Each wheel of a tracked machine turns on two 6005 ball bearings (25 × 47 × 12 mm) on a fixed axle. The outer rings rest against shoulders in the wheel's hub that are 89 mm apart. The inner rings need a part between them that keeps them at the same distance, so that the bearings are neither squeezed nor loose.

- Axle diameter: 24.98 mm. The part is slid on by hand.
- The inner rings' faces reach out to about 32 mm in diameter. The part must not touch the seals or outer rings.
- The hub turns round it with a bore of 42 mm.
- Side load in a skidding turn: allow 1.4 kN along the axle.
- It runs between sealed bearings and stays dry.
- 700 a year.

Only one size matters here: the length, 89 mm, between two parallel faces. Everything else is a plain ring, so it is cut from precision steel tube and both ends are faced in the lathe. Bore and outside stay as bought.

The bore is 26 mm. That is 1 mm over the axle, so the spacer slides on freely and takes its place from the end faces alone.

The outside is 32 mm, the same as the inner rings' faces. Centred, it bears on their full width and leaves 5 mm all round to the turning hub. On its loose bore it can hang 0.5 mm low; it then overhangs the faces by that much and leaves 4.5 mm to the hub. The seals are set back slightly from the faces, so it still clears them, provided that the faced ends are free of burrs.

The 3 mm wall has a section of 273 mm². At 1.4 kN that is 5 MPa, so plain S235 is ample.

The model, in FreeCAD:

```python
"""Bearing spacer."""

import FreeCAD as App
import Part
from FreeCAD import Vector

WHEEL_W = 170
DISH = 20
WHEEL_BEARING = (25, 47, 12)
WHEEL_SEAL = (30, 47, 7)  # DIN 3760
LIP_T = 3
CAP_SPIGOT = 6
SPACER_D, SPACER_BORE = 32, 26
WEB = WHEEL_W / 2 - DISH  # the dish's floor, from the track's middle
HUB_IN = LIP_T - WEB
SEAT_IN, SEAT_OUT = HUB_IN + WHEEL_SEAL[2] + 1, WEB - CAP_SPIGOT
SPACER_L = SEAT_OUT - SEAT_IN - 2 * WHEEL_BEARING[2]

bore = SPACER_BORE
diameter = SPACER_D
length = SPACER_L

part = Part.makeCylinder(diameter / 2, length)
part = part.cut(Part.makeCylinder(bore / 2, length + 2, Vector(0, 0, -1)))

result = part
Part.show(result)
```
